Water must not reach the wire window under a motor's power socket. The socket stands on a hollow pedestal, and this part seals the pedestal's foot to the housing. Zero is the foot's centre, with x toward the motor's rear.

- Foot: 53.5 mm square. Its hollow runs from x = -22.75 to 21.25 and ±22.75 across, with 4 mm corners.
- Housing: a flat face that ends at x = 25. The window in it runs from x = 8 to 21 and ±22 across.
- The pedestal seats on metal ears at both sides, outside the sealed area, and leaves a gap of 1.2 mm. Its screws are in the ears.
- Coolant splash, IP65, housing up to about 90 °C.
- Quantity: 6,000 a year.

The critical edge is the rear one. The housing ends at x = 25 and the window at 21, so only 4 mm of flat is left for a seal. The gasket ends at x = 24.5, half a millimetre short of the edge, and its band is 3.25 mm wide there. On the other three sides it is 3.5 mm.

Its inside matches the pedestal's hollow, so the whole band is pressed and nothing hangs into the window. Outside it stays 0.5 mm within the foot at the front and sides, which gives the rubber room to spread.

It is 1.5 mm nitrile in a 1.2 mm gap, a squeeze of one fifth. The sheet is self-adhesive, so it stays put on the housing while the wires are fed through. It is cut on a steel-rule die.

CAD program (CadQuery, mm):

```python
"""Pedestal gasket."""

import cadquery as cq

HOUSING_Z = (24.5, 145)
GASKET_T = 1.5
POWER_Z = 120
PEDESTAL_W = 53.5
PEDESTAL_R = 5
PEDESTAL_WALL, PEDESTAL_BACK = 4, 5.5                   # the rear wall is thicker, so that the gasket stays on the housing
GASKET_END = HOUSING_Z[1] - 0.5 - POWER_Z


def pedestal_room(height):
    return (
        cq.Workplane("XY")
        .center((PEDESTAL_WALL - PEDESTAL_BACK) / 2, 0)
        .rect(PEDESTAL_W - PEDESTAL_WALL - PEDESTAL_BACK, PEDESTAL_W - 2 * PEDESTAL_WALL)
        .extrude(height)
        .edges("|Z")
        .fillet(4)
    )


width = PEDESTAL_W - 1
length = GASKET_END + width / 2
gasket = (
    cq.Workplane("XY")
    .center(GASKET_END - length / 2, 0)
    .rect(length, width)
    .extrude(GASKET_T)
    .edges("|Z")
    .fillet(PEDESTAL_R)
    .cut(pedestal_room(GASKET_T))
)

result = gasket
```
